Design the cover for a service opening under a drone's pod. Technicians reach the power board through it; in flight it only has to keep out dust and stubble.
- The opening is 136 mm across and 130 mm along the pod, with 8 mm corner radii.
- The pod's skin there is curved across: about 104 mm half width at the widest line and 116 mm deep below it, nearly constant along the opening.
- Four M3 nuts are bonded into the skin, 55 mm ahead of and behind the opening's middle, 88 mm below the widest line, two on each side.
- The widest line is 300 mm above the ground, and 150 mm must stay clear below the cover.
- Sixty are needed each year.

With hardly any load, fit decides. The cover has to follow a curved belly closely and keep dust out. I sinter it in PA12, because the curve comes straight from the pod's lines and 60 a year don't need a forming plug.

It lies outside the skin as a 1.5 mm shell, with 1 mm between them. Lapping costs 2.5 mm of ground clearance and leaves over 181 mm, and it needs no recess in the pod.

A close fit alone wouldn't keep dust out: fine dust passes even a 0.15 mm gap, and a sintered shell of this size can be 0.3 mm or more off its drawn shape. So the gap takes a soft foam tape 2 mm thick and 5 mm wide, stuck round the opening inside the screws. The cover squeezes it by 1 mm, and still by 0.7 mm where the shell stands 0.3 mm too far out. Each screw hole has a boss on the inside, 1 mm high and 8 mm across, that bears on the nut and the skin round it; without it the screws would bend the shell inward and could work loose.

The cover is 144 mm long, so it laps the opening by 7 mm at the front and rear. At the sides it runs further up, to 78 mm below the widest line, because it has to take in the nuts. Four 3.4 mm holes pass M3x6 screws square to the skin; these reach 3.5 mm into the nuts. The corners have 10 mm radii, so that grass doesn't catch on them.

The part in CadQuery (millimetres):

```python
"""Belly cover. Laps the service opening, through which the power board, its plugs and the front legs' screws are reached

x: across the pod from its middle. y: aft from the wing's leading edge; the opening's middle is at 41.
z: up from the ground; the pod's widest line, the chine, is at 300.
"""

import math
import cadquery as cq

SIDES = (1, -1)  # left, right
BELLY_GAP, BELLY_BOSS_D = 1, 8  # the gap squeezes a 2 mm foam tape round the opening by half
CLEAR = {3: 3.4}
NOSE_Y = -667
CHINE_Z = 300
SKIN = 1.5
POD_ROWS = [  # y, half width, keel below the chine
    (-650, 32, 19), (-600, 65, 41), (-520, 94, 66), (-420, 109, 90), (-300, 113, 107),
    (-160, 110, 115), (0, 105, 116), (150, 101, 113), (300, 97, 106), (450, 93, 96)]
BILGE = [(1, 0), (0.96, 0.2), (0.87, 0.53), (0.69, 0.82), (0.38, 0.96), (0, 1)]
BELLY_HOLE, BELLY_LAP, BELLY_TOP, BELLY_SCREW_Z, BELLY_SCREW_PITCH = (136, 130, 8), 7, 222, 212, 110  # under the power board
BOARD_Y = 41

rows = [(NOSE_Y, 0, 0), *POD_ROWS]
pod_curve = cq.Edge.makeSpline(
    [cq.Vector(half, keel, 0) for _, half, keel in rows],
    parameters=[math.sqrt(y - NOSE_Y) for y, _, _ in rows],
)


def arch(y):
    """Six points of the skin from the chine to the keel."""
    half, keel, _ = pod_curve.positionAt(math.sqrt(y - NOSE_Y), mode="parameter").toTuple()
    return [cq.Vector(u * half, y, CHINE_Z - v * keel) for u, v in BILGE]


def across(points):
    points = points + [cq.Vector(-p.x, p.y, p.z) for p in points[-2::-1]]
    return cq.Edge.makeSpline(points, parameters=list(range(len(points))))


def skin_line(y, inset=0):
    """The section at y, inset square to the skin. An inset line runs a little past the chine."""
    points = arch(y)
    if inset:
        curve, ahead, moved = across(points), arch(y + 0.05), []
        for k, p in enumerate(points):
            along = curve.tangentAt(k, mode="parameter")
            out = cq.Vector(-along.z, 0, along.x)
            depth = inset * math.hypot(1, (ahead[k] - p).dot(out) / 0.05)
            if k > 1:
                moved.append(p - out * depth)
            elif k == 1:
                moved.append(p - cq.Vector(depth / out.x, 0, 0))
            else:
                moved.append(p - cq.Vector(depth / max(out.x, 0.77), 0, 0) - along * (0.3 / abs(along.z)))
        points = moved
    return across(points)


def skin_at(y, z):
    """The point of the left skin at y and z; the keel if z lies beyond it."""
    curve, low, high = skin_line(y), 0, 5
    for _ in range(30):
        mid = (low + high) / 2
        low, high = (mid, high) if curve.positionAt(mid, mode="parameter").z > z else (low, mid)
    return curve.positionAt(low, mode="parameter")


def on_skin(y, z, side=1):
    """A place on the skin: z points out of it, y up along it."""
    p, aft, up = (cq.Vector(side * q.x, q.y, q.z) for q in (skin_at(y, z), skin_at(y + 1, z), skin_at(y, z + 1)))
    along = (aft - p).normalized() * side
    return cq.Plane(origin=p, xDir=along, normal=along.cross(up - p))


def closed(edge):
    return cq.Wire.assembleEdges([edge, cq.Edge.makeLine(edge.endPoint(), edge.startPoint())])


def spaced(start, end, count):
    return [start + (end - start) * k / (count - 1) for k in range(count)]


BELLY_NUTS = [on_skin(BOARD_Y + j * BELLY_SCREW_PITCH / 2, BELLY_SCREW_Z, side) for side in SIDES for j in SIDES]

length = BELLY_HOLE[1] + 2 * BELLY_LAP
outer, inner = (
    cq.Solid.makeLoft([closed(skin_line(y, -lift)) for y in spaced(BOARD_Y - length, BOARD_Y + length, 7)])
    for lift in (BELLY_GAP + SKIN, BELLY_GAP)
)

part = (
    cq.Workplane("YZ")
    .center(BOARD_Y, BELLY_TOP - 80 / 2)
    .rect(length, 80)
    .extrude(120, both=True)
    .edges("|X")
    .fillet(10)
    .intersect(cq.Workplane(obj=outer))
    .cut(cq.Workplane(obj=inner))
)

for nut in BELLY_NUTS:  # bosses that bear on the nuts and run into the shell
    part = part.union(cq.Workplane(nut).circle(BELLY_BOSS_D / 2).extrude(BELLY_GAP + SKIN / 2))

for nut in BELLY_NUTS:
    part = part.cut(cq.Workplane(nut).workplane(offset=4).circle(CLEAR[3] / 2).extrude(-6))

result = part
```
